- Holds a speed sensor in front of a row of bolt heads on a large turning ring.
- Datum: the ring's axis and its middle plane.
- Bolt heads: on a 1,910 mm radius, 200 mm apart, outer faces 499.5 mm from the middle plane, passing at 1.4 m/s.
- Fixed steel lug to build on: its end face is 510 mm from the middle plane, 120 mm wide, and spans radii 1,764 to 1,784 mm.
- Sensor: M18 × 1 thread, 80 mm long, range 12 mm, to be set to a 6 mm gap.
- Load: the sensor's 80 g, and a 100 N knock from a fitter.
- Grain dust; 12 a year.

A straight flat strip reaches from the lug to the bolt circle. Welded to the lug's end face, its inner side stands 10.5 mm from the bolt heads; the sensor is screwed through until it projects 4.5 mm, which sets the 6 mm gap without a spacer.

The hole is 146 mm from the lug's inner edge, on the 1,910 mm radius, and the strip ends 25 mm past it: 171 × 50 mm in all.

At 8 mm thick the M18 × 1 thread has eight turns, and a lock nut holds the setting. A 100 N knock bends the 126 mm that stands free by 100 × 126³ / (3 × 210,000 × 2,133) = 0.15 mm, small against the gap. S355 plate welds to the lug; it is cut, then tapped.

CAD program (OpenSCAD, mm):

```openscad
// Sensor arm. Holds the speed sensor over the bolt heads on the ring, where every second of 120 pins takes a bolt.
//
// x runs outward along the ring's radius from the lug's inner edge, at radius 1764.
// z = 0 is the side welded to the lug, 510 from the ring's middle plane; z points away from the ring.

$fn = 96;

PINS = 120;
PIN_PITCH = 100;
PIN_R = PIN_PITCH / 2 / sin(180 / PINS);
GUIDE_LUG_R = 1764;
SENSOR_D = 18;
SENSOR_LUG = [90, 50, 8];
SENSOR_ARM_HOLE = round(PIN_R) - GUIDE_LUG_R;
eps = 0.01;

// Through holes along z in a plate of thickness t on z = 0.
module holes(d, points, t) {
    for (p = points)
        translate([p[0], p[1], -eps])
            cylinder(d = d, h = t + 2 * eps);
}

// A rectangular plate on z = 0, from x = 0 outward and centred on y.
module plate(w, h, t) {
    translate([0, -h / 2, 0])
        cube([w, h, t]);
}

difference() {
    plate(SENSOR_ARM_HOLE + SENSOR_LUG[1] / 2, SENSOR_LUG[1], SENSOR_LUG[2]);
    holes(SENSOR_D, [[SENSOR_ARM_HOLE, 0]], SENSOR_LUG[2]);
}
```
